We need the right-hand bracket that ties a robot's front chassis to its hinge pin and takes the push of the wheel suspension. Take x=0 at the middle of the swinging drive arm (outboard is −x), y=0 at the drive axle (nose is −y) and z=0 at the floor, in mm.

- Pin: axis y=−240, z=90, in a bush Ø34 × 15. The arm and its bush flange reach x=−17; behind y=−266 the arm comes down to z=66.
- Chassis seat: z=66, 26 wide, y=−314 to −412. M10 threads at y=−342, −363, −384; Ø8 dowels at −325 and −401.
- A spring cap with a Ø24 foot stands at (0,−420), z=86, and presses with up to 3.7 kN. The pin pulls up with 0.5 kN.
- A rubber stop, Ø20, top z=64, must meet the underside at y=−288.
- A cover post screws in (M4) at (−24.7,−240,128). Another, Ø8, passes at (−31.8,−350).

Indoor use. 1,500 a year.

The job is a foot under the arm and a cheek beside it, so an L profile in 6061-T6, sawn to length and milled, gives both in one piece.

The foot is 20 mm thick and 30 wide. The spring cap stands 8 mm beyond the end of the chassis seat, so 3.7 kN bends the foot there with 30 N m, which is only 15 MPa. At the rear the foot runs to y=−274, far enough to meet the rubber stop, and ends 8 mm short of the arm.

The cheek is 15 mm thick, to match the bush. Its inner face is skimmed back to x=−17.2 where the arm's flange runs, which leaves 0.2 mm of play. Forward of y=−338 the cheek is cut away, because at full length it would run into the cover post at y=−350; now it clears by 8 mm. Its front edge slopes up to the top, where the M4 thread for the other post is 10 mm deep.

The model, in CadQuery:

```python
"""Mirrored hinge bracket."""

import cadquery as cq

WHEEL_D = 180
AXLE_Z = WHEEL_D / 2
HINGE_Y = -240
ARM_T = 30
ARM_X = 319.2
ARM_MID = ARM_X + ARM_T / 2
ARM_Z = 66
ARM_TOP = 128
ARM_BOLTS_Y = (-342, -363, -384)
ARM_DOWELS_Y = (-325, -401)
FOOT_Y, FOOT_TOP, CHEEK_Y, CHEEK_SLOPE, CHEEK_T, CHEEK_SKIM = (-436, -274), 86, (-338, -212), 48, 15, 0.5  # of a hinge bracket; its cheek stands outside the arm, and is skimmed where that bears on it
ARM_BUSH, CHEEK_BUSH = (30, 34, 16, 42), (30, 34, CHEEK_T)  # one from each side of an arm; the cheek's has no flange
DOWEL = (8, 24)
END_PLAY = 0.2
ARM_FLANGE_T = (ARM_BUSH[1] - ARM_BUSH[0]) / 2
CHEEK_X = ARM_X + ARM_T + ARM_FLANGE_T + END_PLAY
THREADS = {3: (0.5, 3.4), 4: (0.7, 4.5), 5: (0.8, 5.5), 6: (1, 6.6), 8: (1.25, 9), 10: (1.5, 11)}


def tap_drill_depth(d, depth):
    return depth + 3 * THREADS[d][0]


def tapped(body, points, z, d, depth):
    """A blind tapped hole down from each of the points at z."""
    return (
        body.copyWorkplane(cq.Workplane("XY", origin=(0, 0, z)))
        .pushPoints(points)
        .hole(d, depth)
        .pushPoints(points)
        .hole(d - THREADS[d][0], tap_drill_depth(d, depth))
    )


def hinge_bracket_blank():
    """The L profile, as x from the arm's middle and z, along the whole bracket."""
    inner, outer = CHEEK_X - CHEEK_SKIM - ARM_MID, CHEEK_X + CHEEK_T - ARM_MID
    return (
        cq.Workplane("XZ", origin=(0, CHEEK_Y[1], 0))
        .polyline([(-ARM_T / 2, ARM_Z), (outer, ARM_Z), (outer, ARM_TOP), (inner, ARM_TOP), (inner, FOOT_TOP), (-ARM_T / 2, FOOT_TOP)])
        .close()
        .extrude(CHEEK_Y[1] - FOOT_Y[0])
        .edges("|Y")
        .fillet(1.5)
    )


CHEEK_FRONT = [(CHEEK_Y[0], ARM_Z), (CHEEK_Y[0], FOOT_TOP + 4), (CHEEK_Y[0] + CHEEK_SLOPE, ARM_TOP)]  # as y and z


def make_hinge_bracket():
    """Holds the front chassis to the left hinge pin; the suspension's spring cap stands on the front end of its foot. Its y and z are the robot's"""
    inner = CHEEK_X - ARM_MID
    arm_space = cq.Workplane("XY", origin=(-ARM_T / 2, FOOT_Y[1], ARM_Z)).box(
        inner + ARM_T / 2, CHEEK_Y[1] - FOOT_Y[1], ARM_TOP - ARM_Z, centered=False
    )
    cheek_end = (
        cq.Workplane("YZ", origin=(ARM_T / 2, 0, 0))
        .polyline([(FOOT_Y[0], ARM_Z), *CHEEK_FRONT, (FOOT_Y[0], ARM_TOP)])
        .close()
        .extrude(ARM_T)
    )
    bush = cq.Workplane("YZ", origin=(inner, HINGE_Y, AXLE_Z)).circle(CHEEK_BUSH[1] / 2).extrude(CHEEK_T)
    bracket = (
        hinge_bracket_blank()
        .cut(arm_space)
        .cut(cheek_end)
        .cut(bush)
        .edges(cq.selectors.RadiusNthSelector(-1))  # both mouths of the bush's bore
        .chamfer(0.5)
    )
    for d, places in ((THREADS[10][1], ARM_BOLTS_Y), (DOWEL[0], ARM_DOWELS_Y)):
        bracket = (
            bracket.copyWorkplane(cq.Workplane("XY", origin=(0, 0, FOOT_TOP)))
            .pushPoints([(0, y) for y in places])
            .hole(d, FOOT_TOP - ARM_Z)
        )
    return tapped(bracket, [(inner + CHEEK_T / 2, HINGE_Y)], ARM_TOP, 4, 10)


result = make_hinge_bracket().mirror("YZ")
```
